Needed: the body of a flat servo motor, two in each robot arm, 120 a year. Depths in mm from the open end, along the shaft.

- The open end takes an end shield with a 60 mm spigot, 3 deep, and four M3 screws on a 66.5 circle.
- Stator, to be bonded in: 60 across, iron from 9.5 to 19.5, windings from 5 to 24 and 56.4 across, or 57.6 with their insulating caps. Windings stay 1.5 clear of the end wall.
- Front ball bearing 12 x 28 x 8, which carries the shaft beyond the windings.
- The motor mounts on a flat face at depth 30, centred in a 54 mm bore, with four M4 on an 85 circle.
- Beside it a cable bundle 10 thick runs parallel to the shaft, 42.3 from the axis.
- Peak torque about 1 N m; the stator's heat must get out.

Stator, bearing and mounting spigot must share one axis, so the housing is turned, from 6061-T6, which also carries heat away well.

The bore of 60.05 leaves 0.05 for adhesive and ends in a shoulder at 19.5, where the iron seats. Behind it the bore is 58.4, which clears the windings, down to a wall at 25.5. The bearing sits beyond that wall against a 1.5 mm lip.

Outside, the body is 73 across. The 6.5 mm wall is set by the M3 threads in its end, not by the 1 N m. The spigot is 0.04 under the 54 bore.

The mounting flange is 5 thick and turned to 94 for the screw circle, then milled to a 74 square. Its flats lie 37 from the axis, just inside the cables at 37.3.

The model, in FreeCAD:

```python
"""Small servo housing."""

import math

import FreeCAD as App
import Part
from FreeCAD import Vector


def polar(r, angle):
    return r * math.cos(math.radians(angle)), r * math.sin(math.radians(angle))


def ring(pcd, count, start=0):
    return [polar(pcd / 2, start + 360 * k / count) for k in range(count)]


PITCH = {3: 0.5}
CLEAR = {4: 4.5}  # ISO 273 holes
LEAD_IN = 0.5
PLAY = 0.04  # a turned spigot is this much under its bore
BEARING_OD, BEARING_WIDTH = 28, 8  # 6001
STATOR_OD, STATOR_STACK, STATOR_LENGTH, STATOR_RIM = 60, 10, 19, 1.8
HOUSING_OD = 73
SHIELD_M = 3
WINDING_TOP = -5
BEARING_LIP = 1.5
WINDING_GAP = 1.5
SMALL_FACE, SMALL_FLANGE, SMALL_FLANGE_T, SMALL_CORNER_D, SMALL_PCD, SMALL_SPIGOT = -30, 74, 5, 94, 85, 54
BEARING_GLUE = 0.02

stack_top = WINDING_TOP - (STATOR_LENGTH - STATOR_STACK) / 2
housing_floor = WINDING_TOP - STATOR_LENGTH - WINDING_GAP
housing_nose = housing_floor - BEARING_WIDTH - BEARING_LIP
shield_screws = ring((HOUSING_OD + STATOR_OD) / 2, 4, 45)


def turned(*profile):
    """Revolves a profile of (radius, height) about z."""
    points = [Vector(r, 0, z) for r, z in profile]
    section = Part.Face(Part.makePolygon(points + points[:1]))
    return section.revolve(Vector(0, 0, 0), Vector(0, 0, 1), 360)


def drilled(shape, points, z, d, depth, way=-1):
    """Holes from height z into the material: down, or up if way is 1."""
    return shape.cut([Part.makeCylinder(d / 2, depth, Vector(x, y, z), Vector(0, 0, way)) for x, y in points])


def tapped(shape, points, z, m, depth, way=-1):
    """Blind threads; the tap drill goes two pitches deeper."""
    shape = drilled(shape, points, z, m, depth, way)
    return drilled(shape, points, z, m - PITCH[m], depth + 2 * PITCH[m], way)


SMALL_BOLTS = ring(SMALL_PCD, 4, 45)

GLUE = 0.05  # round a bonded stator or rotor


def housing_profile():
    c, floor, nose = LEAD_IN, housing_floor, housing_nose
    bore, seat, lip, shoulder = (STATOR_OD + GLUE) / 2, (BEARING_OD + BEARING_GLUE) / 2, BEARING_OD / 2 - 2, stack_top - STATOR_STACK
    spigot, flange = (SMALL_SPIGOT - PLAY) / 2, SMALL_CORNER_D / 2
    outside = [(spigot - c, nose), (spigot, nose + c), (spigot, SMALL_FACE), (flange, SMALL_FACE),
               (flange, SMALL_FACE + SMALL_FLANGE_T), (HOUSING_OD / 2, SMALL_FACE + SMALL_FLANGE_T)]
    return [(lip, nose), *outside, (HOUSING_OD / 2, 0), (bore + c, 0), (bore, -c), (bore, shoulder),
            (STATOR_OD / 2 - STATOR_RIM + 1, shoulder), (STATOR_OD / 2 - STATOR_RIM + 1, floor),
            (seat + c, floor), (seat, floor - c), (seat, nose + BEARING_LIP), (lip, nose + BEARING_LIP)]


housing = turned(*housing_profile())
housing = tapped(housing, shield_screws, 0, SHIELD_M, 2.5 * SHIELD_M)
square_flange = Part.makeBox(SMALL_FLANGE, SMALL_FLANGE, -housing_nose,
                             Vector(-SMALL_FLANGE / 2, -SMALL_FLANGE / 2, housing_nose))
housing = housing.common(square_flange)
housing = drilled(housing, SMALL_BOLTS, SMALL_FACE, CLEAR[4], SMALL_FLANGE_T, 1)

result = housing.removeSplitter()
Part.show(result)
```
